- Gives lift high in the front of a pool robot, so that it stays upright under water: at least 2 N net from each.
- Datum: the deck it stands on, midway between two pegs; x outward, y forward, z up (mm).
- Pegs: 4.4 across at the foot, 18 tall, at y ±28.
- Room: 76 x 115, 31 high, with upright corners of radius 18 and top edges of radius 6, since the cover curves in. Two things reach into it: a screw head 5.5 across at x 19.5, y 14, down to z 30.2, and the wall of a recess at y 10 to 24, out to x -36.6 from z 22.8 up. In an opening 32 x 70 with corners of radius 14, centred on y -18, it may rise to 52.
- A rib of the cover, 2 thick at y 25.4, comes down into this room. Its free edge runs from x 14.5, z 34.8 to x 36.5, z 11.2, and the rib lies outside that line.
- One piece must serve left and right, where the rib lies on opposite sides.
- Flooded, to 3 m depth; chlorine and salt.
- 80,000 a year.

Lift here is a matter of volume, since the room is fixed. Closed-cell foam of about 0.1 g/cm³, blown in a shut mould, fills an uneven room in one piece and takes up no water.

- The block is 73 x 112 x 29 mm, with a hump of 30 x 66 mm that rises to 50 mm. That makes about 0.25 litres: 2.5 N of lift less 0.25 N of weight, or 2.2 N.
- Its sides taper by 2° and its top edges are rounded, so it leaves the mould easily.
- Two holes of 3.6 mm grip the 4.4 mm pegs, so it needs no glue or clip.
- A notch 7 mm wide clears the rib by 2.5 mm on each side and 3 mm at its edge. There is one on both sides of the block, so the same piece fits left and right.

The model, in FreeCAD:

```python
"""Float."""

import math
import FreeCAD as App
import Part
from FreeCAD import Vector

WALL = 2.5
DRAFT = 1
PEG_D = 4
HOOP_Y = 148
SHELL_WALL = 2.8
KNEE_Y, KNEE = HOOP_Y + SHELL_WALL / 2, [(108, 188), (149, 144)]  # the cover's rib: its y, and x and z of its free edge, in the robot's coordinates; there the float's datum lies at (*FLOAT_AT, BULKHEAD_TOP)
THROAT_Z = (146, 167.5)
BULKHEAD_Z = THROAT_Z[0] + 2 * WALL
BULKHEAD_T = 2.2
BULKHEAD_TOP = BULKHEAD_Z + BULKHEAD_T
FLOAT_AT, FLOAT_SIZE, FLOAT_PEG, PEG_H = (93.5, 124), (73, 112, 29), 28, 18
FLOAT_HUMP, FLOAT_HUMP_Y = (30, 66, 50), -18  # it reaches up into the opening
FLOAT_NOTCH, KNEE_ROOM = 7, 3  # for the cover's rib; a float has one on each side, so that it fits left and right


def tan(degrees):
    return math.tan(math.radians(degrees))


def centred(width, length, y, z):
    """A closed rectangular wire at height z, centred on (0, y)."""
    u, v = width / 2, length / 2
    return Part.makePolygon([Vector(-u, y - v, z), Vector(u, y - v, z), Vector(u, y + v, z), Vector(-u, y + v, z), Vector(-u, y - v, z)])


def rounded(width, length, r, y, z):
    """A closed rectangular wire with round corners at height z, centred on (0, y)."""
    u, v = width / 2 - r, length / 2 - r
    arcs = [
        Part.makeCircle(r, Vector(a * u, y + b * v, z), Vector(0, 0, 1), 90 * k, 90 * (k + 1))
        for k, (a, b) in enumerate([(1, 1), (-1, 1), (-1, -1), (1, -1)])
    ]
    edges = []
    for arc, after in zip(arcs, arcs[1:] + arcs[:1]):
        start, end = arc.valueAt(arc.LastParameter), after.valueAt(after.FirstParameter)
        edges += [arc, Part.makeLine(start, end)]
    return Part.Wire(edges)


def block(size, y, r):
    """A rounded block, narrowing by 2 degrees on its way up, with a round top edge."""
    width, length, height = size
    inset = height * tan(2)
    body = Part.makeLoft([rounded(width, length, r, y, 0), rounded(width - 2 * inset, length - 2 * inset, r - inset, y, height)], True, True)
    return body.makeFillet(6, [e for e in body.Edges if e.CenterOfMass.z > height - 0.01])


def peg(at, d, length, draft=DRAFT):
    """A round boss or hole, d across where it starts, narrowing by draft."""
    return Part.makeCone(d / 2, d / 2 - length * tan(draft), length, at)


def knee_side(grow=0):
    """The cover's right rib as seen from behind, drawn through the robot, in the robot's coordinates."""
    (x0, z0), (x1, z1) = KNEE
    shift = grow * math.hypot(x1 - x0, z1 - z0) / (z0 - z1)
    corners = [(x0 - shift, z0), (x1 - shift, z1), (x1 + 10, z1), (x1 + 10, z0), (x0 - shift, z0)]
    return Part.Face(Part.makePolygon([Vector(x, 0, z) for x, z in corners])).extrude(Vector(0, 200, 0))


body = block(FLOAT_SIZE, 0, 18).fuse(block(FLOAT_HUMP, FLOAT_HUMP_Y, 11)).removeSplitter()
pegs = [peg(Vector(0, v * FLOAT_PEG, 0), PEG_D - 0.4, PEG_H + 1) for v in (1, -1)]

widening = 2 * (KNEE[0][1] - BULKHEAD_TOP) * tan(2)
slot = Part.makeLoft([centred(400, FLOAT_NOTCH, KNEE_Y, BULKHEAD_TOP), centred(400 + widening, FLOAT_NOTCH + widening, KNEE_Y, KNEE[0][1])], True, True)
notch = knee_side(KNEE_ROOM).common(slot).translated(Vector(-FLOAT_AT[0], -FLOAT_AT[1], -BULKHEAD_TOP))
opposite = notch.rotated(Vector(0, KNEE_Y - FLOAT_AT[1], 0), Vector(0, 0, 1), 180)

result = body.cut(pegs + [notch, opposite]).removeSplitter()
Part.show(result)
```
